A toy robot car's gearbox splits down the middle. Design the half away from the wheel. All sizes are in mm from the output axis at the seam: y toward the motor, z away from the wheel.

- Shaft: 5.5 thick, 7 N, 150 rpm.
- A gear loose on the shaft, radius 9.4, has its face at z 1.2 and passes on the wheel's inward push, 6 N.
- Fixed pin: 2 thick, at y 11.5, ending at z 7.35. A gear of radius 8.3 is pressed inward there, its back at z 4.5.
- Motor: 20.1 round, 15.1 across flats, front at y 25.2, with a bearing boss 6.15 round and 1.6 long on it. Its strap, 1.4 thick with 5 wide eyes, pulls from y 30.6.
- M3 screws cross at y 20.5, 17.5 apart; a bracket bears at z 8.6. Height 22.5.
- The mating half has 1.57 hexagon holes at y -8.3, 17 apart, a nose notch 5.2 wide at y -11, and 1.7 tapping screws at y 23, 10.6 apart, reaching z 5.8.

Yearly need: 40,000.

The inward push decides the inside of this half. The loose gear's face is 6.1 mm from the wall, so a post rises from the wall to z 1.3 and leaves 0.1 mm of play. It is a ring, 6.4 mm inside and 8.6 mm outside, cut away beyond y 2, because the gear on the pin sweeps in to y 3.2.

A boss at z 4.5 backs that second gear. The pin's blind seat goes on to z 7.6, with 1 mm of wall behind it.

The half is moulded in ABS and parted at the seam. Two 1.6 mm pegs, 3 mm long with chamfered tips, press into the hexagon holes and close the nose, which the screws are too far away to hold. The screws cut their own threads in 1.3 mm pilots, 6.5 mm deep, with 5.8 mm engaged.

A 5 mm lug with a 2.5 mm hole stands on the nose. It is 2.4 mm thick and sits astride the seam, with half of its root in the other half's notch.

The model, in build123d:

```python
"""Inner case."""

from math import radians, tan
from build123d import *

DRAFT = 0.6  # degrees, on moulded walls
END_PLAY = 0.1  # between neighbours on a gear spindle: 0.2 in all on the pin, 0.3 on the output shaft
LEAD_IN = 0.3  # chamfer on bores and pegs
CASE_H, CASE_NOSE, CASE_END, NOSE_R, CASE_EDGE_R = 22.5, -11, 25.8, 4.5, 0.6
INNER_DEPTH = 8.6
CASE_WALL = 1.3
NECK_D, NECK_END = 22.2, 36.8
LUG_L, LUG_W, LUG_T, LUG_HOLE_D = 5, 5, 2.4, 2.5
MOUNT_Y, MOUNT_PITCH, MOUNT_HOLE_D = 20.5, 17.5, 3.1
CASE_SCREW_Y = 23
CASE_SCREW_PITCH = 10.6
PILOT_D = 1.3
PILOT_L = 6.5
PEG_D = 1.6
PEG_L = 3
PEG_PITCH = 17
PEG_Y = -8.3
PEG_BOSS_D = 2.4
STUD_D, STUD_H, STUD_EDGE_R = 4.2, 1.8, 0.5  # locating boss over the gear pin, on the wheel's half only
COLLAR_D, COLLAR_H = 7.4, 0.4  # round the shaft, on the wheel's half only
HOOK_Y, HOOK_W, HOOK_L, HOOK_H, HOOK_LIP = 30.6, 4.4, 1.6, 2.3, 0.7
HOOK_WINDOW = 1.2  # lets the mould form the hook's lip
GEAR_ROOM_R = CASE_H / 2 - CASE_WALL
ROOM_CORNERS = [(GEAR_ROOM_R, 17.8), (7.6, 17.8), (3.2, 21.4), (3.2, 23.8)]  # round the screw bosses
JOURNAL_D, JOURNAL_BOSS_D, PIN_BOSS_D, INNER_JOURNAL_Z = 5.65, 8, 4.6, 5.8
POST_D, POST_BORE, POST_Y = 8.6, 6.4, 2  # takes the wheel's inward thrust, through the idler
PIN_D = 2
PIN_FOOT = -7.35
PIN_PLAY = 0.05
PIN_FLOAT = 0.5
MODULE = 0.5
COMPOUND_PINION = 12
OUTPUT = 34
PIN_Y = MODULE * (OUTPUT + COMPOUND_PINION) / 2
CROWN_BACK = -4.5
IDLER_Z = -1.2
INNER_HALF = (INNER_DEPTH, INNER_JOURNAL_Z, -CROWN_BACK, PIN_FLOAT / 2 - PIN_FOOT, PEG_BOSS_D)
MOTOR_Y = 25.2
MOTOR_D = 20.1
MOTOR_FLATS = 15.1
MOTOR_PLAY, BOSS_PLAY = 0.2, 0.1  # the bearing boss centres the motor, and the flats keep it from turning
BOSS_D = 6.15
STRAP_PAD_T = 1.4


def flatted(diameter, flats):
    """A circle with two flats, which face along y."""
    with BuildSketch() as section:
        Circle(diameter / 2)
        Rectangle(2 * diameter, flats, mode=Mode.INTERSECT)
    return section.sketch


def drafted_hole(diameter, depth):
    """A cored hole from z = 0 upward, which narrows by the draft."""
    with BuildPart() as pin:
        Cone(diameter / 2, diameter / 2 - depth * tan(radians(DRAFT)), depth, align=(Align.CENTER, Align.CENTER, Align.MIN))
    return pin.part


def case_body(depth):
    """The solid outside of a case half, which rises from the seam at z = 0."""
    with BuildPart() as body:
        with BuildSketch(Plane.XZ.offset(-NECK_END)):
            add(flatted(NECK_D, 2 * INNER_DEPTH))
        extrude(amount=NECK_END - CASE_END + CASE_WALL)
        with BuildSketch():
            Rectangle(2 * NECK_D, 2 * NECK_END)
        extrude(amount=depth + 1, taper=DRAFT, mode=Mode.INTERSECT)
        with BuildPart() as box:
            with BuildSketch() as outline:
                with Locations((0, CASE_NOSE)):
                    Rectangle(CASE_H, CASE_END - CASE_NOSE, align=(Align.CENTER, Align.MIN))
                fillet(outline.vertices().group_by(Axis.Y)[0], NOSE_R)
            extrude(amount=depth, taper=DRAFT)
            fillet(box.faces().sort_by(Axis.Z)[-1].edges().sort_by(Axis.Y)[:-1], CASE_EDGE_R)
    return body.part


def case_room(depth, journal_z, pin_z, peg_boss):
    """What the core leaves hollow in a case half: gear room, motor seat, and the window under the strap hook."""
    ceiling, lean = depth - CASE_WALL, tan(radians(DRAFT))
    with BuildPart() as room:
        with BuildSketch(Plane.XZ.offset(-NECK_END - 1)):
            add(flatted(MOTOR_D + MOTOR_PLAY, MOTOR_FLATS + MOTOR_PLAY))
        extrude(amount=NECK_END - CASE_END + 3)
        with BuildSketch():
            with Locations((0, MOTOR_Y - lean * MOTOR_FLATS / 2)):
                Rectangle(2 * NECK_D, NECK_END, align=(Align.CENTER, Align.MIN))
        extrude(amount=depth, taper=DRAFT, mode=Mode.INTERSECT)
        with BuildPart() as gear_room:
            with BuildSketch() as plan:
                side = [(GEAR_ROOM_R, CASE_NOSE + CASE_WALL), *ROOM_CORNERS]
                Polygon(*side, *[(-x, y) for x, y in side[::-1]], align=None)
                with Locations((0, PEG_Y - NOSE_R / 2)), GridLocations(PEG_PITCH + NOSE_R, 0, 2, 1):
                    RectangleRounded(peg_boss + NOSE_R, peg_boss + NOSE_R, peg_boss / 2, mode=Mode.SUBTRACT)
                across, along = plan.vertices().group_by(Axis.X), plan.vertices().group_by(Axis.Y)
                fillet(across[0] + across[-1] + along[0] + along[-1], CASE_EDGE_R)
            extrude(amount=ceiling)
            draft(gear_room.faces().sort_by(Axis.Z)[1:-1], Plane.XY, DRAFT)
            fillet(gear_room.faces().sort_by(Axis.Z)[-1].edges(), CASE_WALL / 4)
        with BuildSketch(Plane.XZ.offset(-MOTOR_Y - 1)):
            Circle((BOSS_D + BOSS_PLAY) / 2)
            Rectangle(MOTOR_D, MOTOR_D, align=(Align.CENTER, Align.MIN), mode=Mode.INTERSECT)
        extrude(amount=CASE_WALL + 2)
        for y, diameter, z in ((0, JOURNAL_BOSS_D, journal_z), (PIN_Y, PIN_BOSS_D, pin_z)):
            with BuildSketch(Plane.XY.offset(ceiling)):
                with Locations((0, y)):
                    Circle(diameter / 2)
            extrude(amount=z - ceiling, taper=2 * DRAFT, mode=Mode.SUBTRACT)
        with Locations((0, HOOK_Y, MOTOR_FLATS / 2 - 1)):
            Box(HOOK_W, HOOK_WINDOW, INNER_DEPTH + STRAP_PAD_T + END_PLAY - MOTOR_FLATS / 2 + 1, align=(Align.CENTER, Align.MAX, Align.MIN))
    return room.part


def case_half(depth, journal_z, pin_z, pin_end, peg_boss):
    """What both halves share: shell, strap hook, journal, gear pin's seat and mounting holes."""
    lip_z, top = INNER_DEPTH + STRAP_PAD_T + END_PLAY, INNER_DEPTH + HOOK_H
    with BuildPart() as half:
        add(case_body(depth))
        with BuildSketch(Plane.YZ):
            Polygon((HOOK_Y, INNER_DEPTH), (HOOK_Y + HOOK_L, INNER_DEPTH), (HOOK_Y + HOOK_L / 2, top), (HOOK_Y - HOOK_LIP, top),
                    (HOOK_Y - HOOK_LIP, lip_z), (HOOK_Y, lip_z), align=None)
        extrude(amount=HOOK_W / 2, both=True)
        if pin_end > depth:
            with BuildSketch(Plane.XY.offset(depth)):
                with Locations((0, PIN_Y)):
                    Circle(STUD_D / 2)
            extrude(amount=STUD_H, taper=3 * DRAFT)
            fillet(half.edges().group_by(Axis.Z)[-1], STUD_EDGE_R)
            with Locations((0, 0, depth)):
                Cylinder(COLLAR_D / 2, COLLAR_H, align=(Align.CENTER, Align.CENTER, Align.MIN))
        add(case_room(depth, journal_z, pin_z, peg_boss), mode=Mode.SUBTRACT)
        with Locations(Plane.XY.offset(journal_z).reverse()):
            CounterSinkHole(JOURNAL_D / 2, JOURNAL_D / 2 + LEAD_IN, depth)
        with Locations(Plane.XY.offset(pin_z).reverse()), Locations((0, -PIN_Y)):
            CounterSinkHole((PIN_D + PIN_PLAY) / 2, PIN_D / 2 + LEAD_IN, pin_end - pin_z)
        with Locations((0, MOUNT_Y, 0)), GridLocations(MOUNT_PITCH, 0, 2, 1):
            add(drafted_hole(MOUNT_HOLE_D + 2 * depth * tan(radians(DRAFT)), depth), mode=Mode.SUBTRACT)
    return half.part


with BuildPart() as case:
    add(case_half(*INNER_HALF))
    # Thrust post round the journal, open toward the crown gear
    with BuildSketch(Plane.XY.offset(INNER_DEPTH - CASE_WALL)):
        Circle(POST_D / 2)
        Circle(POST_BORE / 2, mode=Mode.SUBTRACT)
        with Locations((0, POST_Y)):
            Rectangle(POST_D, POST_D, align=(Align.CENTER, Align.MIN), mode=Mode.SUBTRACT)
    extrude(amount=END_PLAY - IDLER_Z - INNER_DEPTH + CASE_WALL, taper=DRAFT)
    # Nose lug, astride the seam, with its full thickness rooted in the wall
    with BuildSketch(Plane.XY.offset(-LUG_T / 2)) as lug:
        with Locations((0, CASE_NOSE - LUG_L)):
            Rectangle(LUG_W, LUG_L + CASE_WALL - END_PLAY, align=(Align.CENTER, Align.MIN))
        fillet(lug.vertices().group_by(Axis.Y)[0], CASE_EDGE_R)
        with Locations((0, CASE_NOSE - LUG_L / 2)):
            Circle(LUG_HOLE_D / 2, mode=Mode.SUBTRACT)
    extrude(amount=LUG_T)
    with Locations((0, CASE_SCREW_Y, 0)), GridLocations(CASE_SCREW_PITCH, 0, 2, 1):
        Cylinder(PILOT_D / 2, PILOT_L, align=(Align.CENTER, Align.CENTER, Align.MIN), mode=Mode.SUBTRACT)
    with Locations((0, PEG_Y, 0)), GridLocations(PEG_PITCH, 0, 2, 1):
        Cylinder(PEG_D / 2, PEG_L, align=(Align.CENTER, Align.CENTER, Align.MAX))
    chamfer(case.edges().group_by(Axis.Z)[0], LEAD_IN)

result = case.part
```
